- Left cover of an indoor delivery robot; it takes knocks but no structural load.
- x is outward from the middle plane, y to the rear, z up from the floor. Body side at x 210, corners of 65 mm radius.
- Top cap: lower edge at z 942, its skirt 3 mm thick. No screws may show there.
- Chassis plate: underside z 100, M4 threads at x 192, y 116 and 160. Body floor: underside z 236, M4 nut at x 193, y −150. Screws come from below.
- Front seam at y −178 above z 231; below, it slants from y −98 to y −20 at z 38. Rear seam at x 145. Behind y 40, z 210 to 231 stays open.
- A door guide, 1.5 mm sheet, slides upright at y −173.5 to −172, tip at x 197.
- A door post's flange ends at y −16, x 197.5.
- A sensor with a 12 mm barrel at y 98, z 50. A lamp 18 mm high at z 161, round the rear corner. Its circuit board sits inside at x 184, on two 2.9 mm tapping screws at y 178, z 147 and 175.
- 3,000 a year.

A cover 900 mm tall with a rounded corner, a lamp recess and inside fixings would take many pieces in sheet. Moulded in ABS it is one, with a 3 mm wall and ribs inside against drumming.

It leaves the mould sideways, so the walls and ribs that stand inward are drafted. The sensor's hole points that way and is moulded. The screw holes in the three lugs run upright, across the pull, so they are drilled afterwards in a jig.

No screw shows. Along the top a lip rises 5 mm above the cap's lower edge and tucks behind its skirt. Two lugs under the chassis plate and one under the body floor hold the rest.

Two upright ribs near the front seam form the groove for the door guide, with 1 mm of play on each face. About 610 mm up, a short rib hooks behind the door post's flange, so the door guide cannot pull the shell forward. The lamp's lens lies in a 1.5 mm deep rebate.

The model, in build123d:

```python
"""Left side shell. It is drawn as the right one and then mirrored, so outward is toward negative x here."""

import functools
import math
from build123d import *

def tan(degrees):
    return math.tan(math.radians(degrees))


def sin(degrees):
    return math.sin(math.radians(degrees))


def cos(degrees):
    return math.cos(math.radians(degrees))


SIDES = (1, -1)  # right, left
WIDE = {3: 3.6, 4: 4.8, 5: 5.8, 6: 7}  # ISO 273, coarse
PILOT = {2.9: 2.3, 3.5: 2.7}  # tapping screws in plastic
BOSS_D = {2.9: 6, 3.5: 7.2}
WIDTH, DEPTH, HEIGHT = 420, 490, 1000
CORNER, BOW = 65, 5
CORNER_X, CORNER_Y = WIDTH / 2 - CORNER, DEPTH / 2 - CORNER - BOW
WALL, RIB, RIM, GAP = 3, 1.8, 7, 1
DRAFT = 1
LONG_DRAFT = 0.6
LIP_Z, SKIRT_Z, SLOT_Z, BAND_Z, CAP_Z = 28, 38, 210, 231, 942
SEAM_Y = -178  # front edge of the side shells
PILLAR_FRONT, PILLAR_BACK, SEAM_SLANT = -90, 25, 22
LEDGE_Z = 242
HOOK_H = 5  # lip behind the cap's skirt
SHELL_RIBS_Z, SHELL_RIBS_Y, SHELL_RIB_X = (330, 480, 660, 810), (-110, 60), 198
GROOVE_RIB_Y, GROOVE_RIB_X = -170.1, 193
LUG_W = 16
LUG_END = 7
LUG_SEAT = 8
LAMP_Z = 161
LAMP_H = 18
REAR_LAMP_X, REAR_LAMP_Y = 162, 150
REBATE = 1.5
LAND = 2.5
REAR_LAMP_SEAT = (184, 178)
LAMP_SCREWS = 28
FITTING_D = 12
FITTING_Y = 98
FITTING_TURN = 30
FITTING_UP = 12
SLIT_X, SLIT_Z = (179, 191), (271, 926)
WING_Z = 100
FLOOR_Z = 236
SIDE_LUGS = [(192, 116), (192, 160)]
CORNER_LUG = (193, -150)
DOOR_POST = (-170, -16)
GUIDE_Z = 610


def facing(point, way, across=None):
    """The plane at a point that looks along way."""
    return Plane(point, across or ((0, 1, 0) if abs(way[0]) > 0.99 else (1, 0, 0)), way)


UP = (0, 0, 1)
RIGHT = (1, 0, 0)
LEFT = (-1, 0, 0)


def front_curve(inset, corner_x=CORNER_X, side=0):
    """Seven points of the bowed front and its two corners, from left to right."""
    r, bow = CORNER - inset, 2 * math.degrees(math.atan(BOW / corner_x))
    right = [(corner_x + r * sin(a), -CORNER_Y - r * cos(a)) for a in (bow, 45, 90 - side)]
    return [(-x, y) for x, y in right[::-1]] + [(0, inset - DEPTH / 2)] + right


def outline(inset=0.0):
    """The body's plan."""
    front = front_curve(inset)
    back = [(x, -y) for x, y in front]
    with BuildSketch() as plan:
        with BuildLine():
            for k in (0, 2, 4):
                ThreePointArc(front[k : k + 3])
                ThreePointArc(back[k : k + 3])
            Line(front[0], back[0])
            Line(front[-1], back[-1])
        make_face()
    return plan.sketch


def prism(inset, z0=-50, z1=HEIGHT + 50, taper=0):
    with BuildPart() as body:
        extrude(Plane.XY.offset(z0) * outline(inset), amount=z1 - z0, taper=taper)
    return body.part


def block(x0, x1, y0, y1, z0, z1):
    return Solid.make_box(x1 - x0, y1 - y0, z1 - z0, Plane((x0, y0, z0)))


def cone(plane, d, length, draft=DRAFT):
    """A drafted pin that is d across at the plane and widens behind it."""
    return Solid.make_cone(d / 2 + length * tan(draft), d / 2, length, plane.offset(-length))


def boss(plane, screw, length, hole=9):
    """A boss for a tapping screw, with its seat in the plane."""
    return cone(plane, BOSS_D[screw], length, LONG_DRAFT) - cone(plane, PILOT[screw] + 0.1, hole, -LONG_DRAFT)


def fin(plane, w, t, length, draft=DRAFT):
    """A drafted rib or tab that grows from the plane."""
    with BuildPart() as rib:
        with BuildSketch(plane):
            Rectangle(w, t)
        extrude(amount=length, taper=draft)
    return rib.part


def lug(screw, way, reach):
    """A tab that points along way; its top lies at the screw, whose hole is drilled after moulding."""
    with BuildPart() as tab:
        with BuildSketch(Plane(screw, way, UP)):
            Polygon((LUG_END, LUG_W / 2), (-reach, LUG_W / 2 + reach / 10), (-reach, -LUG_W / 2 - reach / 10), (LUG_END, -LUG_W / 2), align=None)
        extrude(amount=2 * WALL, both=True)
        with BuildSketch(Plane(screw, way, Vector(way).cross(Vector(UP)))):  # a flat seat on a drafted root
            rise = (reach - LUG_SEAT) * tan(LONG_DRAFT)
            Polygon((LUG_END, 0), (-LUG_SEAT, 0), (-reach, rise), (-reach, -WALL - rise), (-LUG_SEAT, -WALL), (LUG_END, -WALL), align=None)
        extrude(amount=LUG_W, both=True, mode=Mode.INTERSECT)
    return tab.part


def lug_holes(screws):
    """Drills the lugs of the part that is being built."""
    with Locations(*[(x, y, z + GAP) for x, y, z in screws]):
        Cylinder(WIDE[4] / 2, WALL + 2 * GAP, align=(Align.CENTER, Align.CENTER, Align.MAX), mode=Mode.SUBTRACT)


NOSE_CORNER_X = CORNER_X - 1.5


def slanted_seam(z):
    return PILLAR_FRONT + (SLOT_Z - z) * tan(SEAM_SLANT)


def fitting_planes():
    """Where the square fittings sit on the right side: corner, front cover, side shell."""
    corner, side = LIP_Z + FITTING_UP, SKIRT_Z + FITTING_UP
    out = (cos(FITTING_TURN), -sin(FITTING_TURN), 0)
    return [
        Plane((NOSE_CORNER_X + CORNER * out[0], -CORNER_Y + CORNER * out[1], corner), UP, out),
        Plane((NOSE_CORNER_X + CORNER + (CORNER_Y - FITTING_Y) * tan(LONG_DRAFT), -FITTING_Y, side), UP, (cos(LONG_DRAFT), -sin(LONG_DRAFT), 0)),
        Plane((WIDTH / 2, FITTING_Y, side), UP, RIGHT),
    ]


def mirrored(plane):
    flip = lambda v: (-v.X, v.Y, v.Z)
    return Plane(flip(plane.origin), flip(plane.x_dir), flip(plane.z_dir))


FITTINGS = [q for p in fitting_planes() for q in (p, mirrored(p))]


def side_blank(inset):
    """The side shell's outline, drawn outward with its draft."""
    back, top = DEPTH / 2 + 20, CAP_Z - GAP / 2
    corners = [
        (SEAM_Y - 0.5, top, 4), (SEAM_Y - 0.5, BAND_Z, 4), (slanted_seam(BAND_Z), BAND_Z, 16), (slanted_seam(SKIRT_Z), SKIRT_Z - 0.5, 4), (back, SKIRT_Z - 0.5, 4),
        (back, SLOT_Z, 4), (PILLAR_BACK - 8, SLOT_Z, 4), (PILLAR_BACK + 8, BAND_Z, 14), (back, BAND_Z, 4), (back, top, 4),
    ]  # fmt: skip
    with BuildPart() as blank:
        with BuildSketch(Plane.YZ.offset(CORNER_X - 1)) as side:
            Polygon(*[c[:2] for c in corners], align=None)
            for y, z, r in corners:
                fillet(side.vertices().sort_by_distance((y, z, 0))[0], r)
            if inset:
                offset(amount=-inset)
        extrude(amount=CORNER + 2, taper=LONG_DRAFT)
    return blank.part


@functools.cache
def side_shell_room():
    with BuildPart() as room:
        add(prism(WALL))
        add(side_blank(WALL), mode=Mode.INTERSECT)
        add([prism(RIM), block(0, CORNER_X + GAP / 2, -DEPTH, DEPTH, -50, HEIGHT + 50)])
    return room.part


def rear_lamp_patch(inset, z):
    with BuildPart() as patch:
        with BuildSketch(Plane.YZ.offset(WIDTH / 2 + 2)):
            with Locations((REAR_LAMP_Y + 60, z)):
                RectangleRounded(120 - 2 * inset, LAMP_H - 2 * inset, 6 - inset)
        extrude(amount=REAR_LAMP_X + inset - WIDTH / 2 - 2, taper=LONG_DRAFT)
    return patch.part


SIDE_SHELL_LUGS = [(x, y, WING_Z) for x, y in SIDE_LUGS] + [(*CORNER_LUG, FLOOR_Z)]


@functools.cache
def side_shell_moulding():
    within, root = prism(WALL - 1), WIDTH / 2 - WALL + 1
    mid, tall = (BAND_Z + CAP_Z) / 2, CAP_Z - BAND_Z - 2 * WALL
    with BuildPart() as shell:
        add(prism(0))
        add(side_blank(0), mode=Mode.INTERSECT)
        add(side_shell_room(), mode=Mode.SUBTRACT)
        add(fin(facing((root, SEAM_Y + 2, (LEDGE_Z + CAP_Z) / 2), LEFT), WALL, CAP_Z - LEDGE_Z - 7, root - SLIT_X[1], LONG_DRAFT))  # the outer edge of the door slot
        add(fin(facing((root, GROOVE_RIB_Y, sum(SLIT_Z) / 2), LEFT), RIB, SLIT_Z[1] - SLIT_Z[0] + 2, root - GROOVE_RIB_X, LONG_DRAFT))  # the upper door's guide runs between these two
        add(fin(facing((root, DOOR_POST[1] + GAP + RIB / 2, GUIDE_Z), LEFT), RIB, 80, root - GROOVE_RIB_X, LONG_DRAFT))  # hooks behind the door post
        add(fin(facing((WIDTH / 2 - RIM, 0, CAP_Z + HOOK_H / 2 - 1), RIGHT), 2 * CORNER_Y - 10, HOOK_H + 2, WALL))
        add([fin(facing((root, 0, z), LEFT), 2 * CORNER_Y + 2, RIB, root - SHELL_RIB_X) for z in SHELL_RIBS_Z])
        add([fin(facing((root, y, mid), LEFT), RIB, tall, root - SHELL_RIB_X - 5.5) for y in SHELL_RIBS_Y])
        add([lug(p, LEFT, 20) & within for p in SIDE_SHELL_LUGS])
        add([boss(facing((*REAR_LAMP_SEAT, LAMP_Z + s * LAMP_SCREWS / 2), LEFT), 2.9, 30, 20) & within for s in SIDES])
        add([rear_lamp_patch(0, LAMP_Z) - prism(REBATE), rear_lamp_patch(LAND, LAMP_Z)], mode=Mode.SUBTRACT)
        with Locations(FITTINGS[4]):
            Cylinder(FITTING_D / 2 + 0.1, 4 * WALL, mode=Mode.SUBTRACT)
    return shell.part


@functools.cache
def make_right_side_shell():
    with BuildPart() as shell:
        add(side_shell_moulding())
        lug_holes(SIDE_SHELL_LUGS)
    return shell.part


piece = make_right_side_shell()

with BuildPart() as twin:
    mirror(piece, about=Plane.YZ)

result = twin.part
```
